Six posts rise round a cluster of upright lamps. This part ties the posts together at the top and holds the cluster's upper end. Datum: the tower's axis, angles seen from above.

- Posts: at radius 360, at 0, 60 … 300°, each with an M8 screw from above and a 38 mm collar under the plate.
- Lamp cluster: about 2 kg, on six M6 screws at radius 81, at 45, 105 … 345°. Its lamp holders, within a circle of 307 mm, must be covered from above.
- Radio receiver: M22, on the axis.
- Lamps: 25.5 mm across, at radius 129.5, every 30°. To change one, it is moved 70 mm outward and lifted out past this part. A sidestep of 60 mm is acceptable for some.
- Sideways push of up to 85 N at the edge.
- The plate must stay inside a base 819 mm across corners.
- UV-C from below; 50 a year.

The lamps need a way up, so this is a wheel, not a full plate: a hub, a rim and spokes, laser cut in one pass from 6 mm 5052 sheet. Aluminium keeps the weight at the top low.

The hub is 320 mm across and covers the lamp holders. The rim is a hexagon, 348 mm from centre to flat outside and 282 mm inside. A lamp moved out to radius 199.5 therefore rises freely between hub and rim. The rim's 66 mm width also holds the posts' screws well inside its edge, and in its own plane it is stiff against a sideways push.

Four spokes, 60 mm wide, run to the posts at 0, 120, 180 and 300°. Only the four lamps under them need the sidestep, and at 60 mm those clear the spoke by 17 mm. Windows have 6 mm corner radii. Screw holes are 9 and 6.6 mm, and the receiver's is 22.5 mm.

The part in CadQuery (millimetres):

```python
"""Top plate."""

import math

import cadquery as cq

BASE_AF = 711
POST_CIRCLE_R = 360
TOP_T = 6
TOP_RIM_OUT = 348
TOP_RIM_IN = 282
TOP_CORNER_R = 30
TOP_HUB_D, SPOKE_W, SPOKES, WINDOW_R = 320, 60, (0, 120), 6
SPACERS = range(15, 360, 60)
SPACER_CIRCLE_R = 81
CLEAR = {3: 3.4, 4: 4.5, 5: 5.5, 6: 6.6, 8: 9, 12: 12.4, 16: 16.4, 22: 22.5}


def hexagon(apothem):
    """A hexagonal plate with a corner on +x."""
    return cq.Workplane("XY").polygon(6, 2 * apothem / math.cos(math.pi / 6)).extrude(TOP_T)


windows = hexagon(TOP_RIM_IN).cut(cq.Workplane("XY").circle(TOP_HUB_D / 2).extrude(TOP_T))
for angle in SPOKES:
    spoke = cq.Workplane("XY").rect(BASE_AF, SPOKE_W).extrude(TOP_T)
    windows = windows.cut(spoke.rotate((0, 0, 0), (0, 0, 1), angle))
windows = windows.edges("|Z").fillet(WINDOW_R)

plate = hexagon(TOP_RIM_OUT).edges("|Z").fillet(TOP_CORNER_R).cut(windows)
plate = (
    plate.faces(">Z")
    .workplane(origin=(0, 0, 0))
    .polarArray(POST_CIRCLE_R, 0, 360, 6)
    .hole(CLEAR[8])
)
plate = (
    plate.faces(">Z")
    .workplane(origin=(0, 0, 0))
    .polarArray(SPACER_CIRCLE_R, 180 - SPACERS[0], 360, len(SPACERS))
    .hole(CLEAR[6])
)
plate = plate.faces(">Z").workplane(origin=(0, 0, 0)).hole(CLEAR[22])

result = plate
```
